The brush roller of a robot vacuum carries three flexible wipers that flick dirt off the floor into the suction mouth. Design the wiper. Radii are from the roller's axis.

- The roller's core has a radius of 11 mm and is 158 mm long. Straight T-slots run its full length: 4.1 mm wide from radius 8.3 to 9.8 mm, with a neck 2.3 mm wide out to the surface.
- End flanges close the slots after assembly.
- On level floor the axis is 19.5 mm up, and the roller can sink about 1.3 mm further.
- The surrounding tunnel has a radius of 21 mm.
- It turns at 1,100 rpm over hard floor, grit and low carpet.
- 180,000 a year.

Because the slot is the same along the whole core, the wiper can be one constant section. I extrude it in nitrile rubber and cut it to 158 mm; no mould is needed for each length.

The foot is a T, 3.8 mm wide and 1.2 mm thick, with a 2 mm neck. That leaves 0.15 mm of play all round, so the wiper can be drawn in dry. The T holds it against being thrown out, and the end flanges stop it sliding along. So it needs no glue.

Outside the core the blade thins from 2 mm to 1.2 mm at the tip, so the bending spreads along the blade instead of gathering at its root. The tip's radius is 19.4 mm as drawn. As the roller spins, the wiper is thrown outward through its 0.15 mm of play, which takes the tip to 19.55 mm. So it just brushes level floor, by 0.05 mm, and bends more as the roller sinks. It still clears the tunnel by 1.45 mm.

The model, in CadQuery:

```python
"""Roller blade."""

import cadquery as cq

ROLLER_R = 19.5
ROLLER_X = (-80, 82)

ROLLER_LENGTH = ROLLER_X[1] - ROLLER_X[0] - 4
CORE_R = 11
STRIP_FOOT = (8.45, 9.65, 1.9)
STRIP_WEB = 1

inner, outer, half = STRIP_FOOT
root, tip = CORE_R + 0.5, ROLLER_R - 0.1

blade = (
    cq.Workplane("XY")
    .polyline([
        (inner, -half),
        (outer, -half),
        (outer, -STRIP_WEB),
        (root, -STRIP_WEB),
        (tip, -0.6),
        (tip, 0.6),
        (root, STRIP_WEB),
        (outer, STRIP_WEB),
        (outer, half),
        (inner, half),
    ])
    .close()
    .extrude(ROLLER_LENGTH)
)

result = blade
```
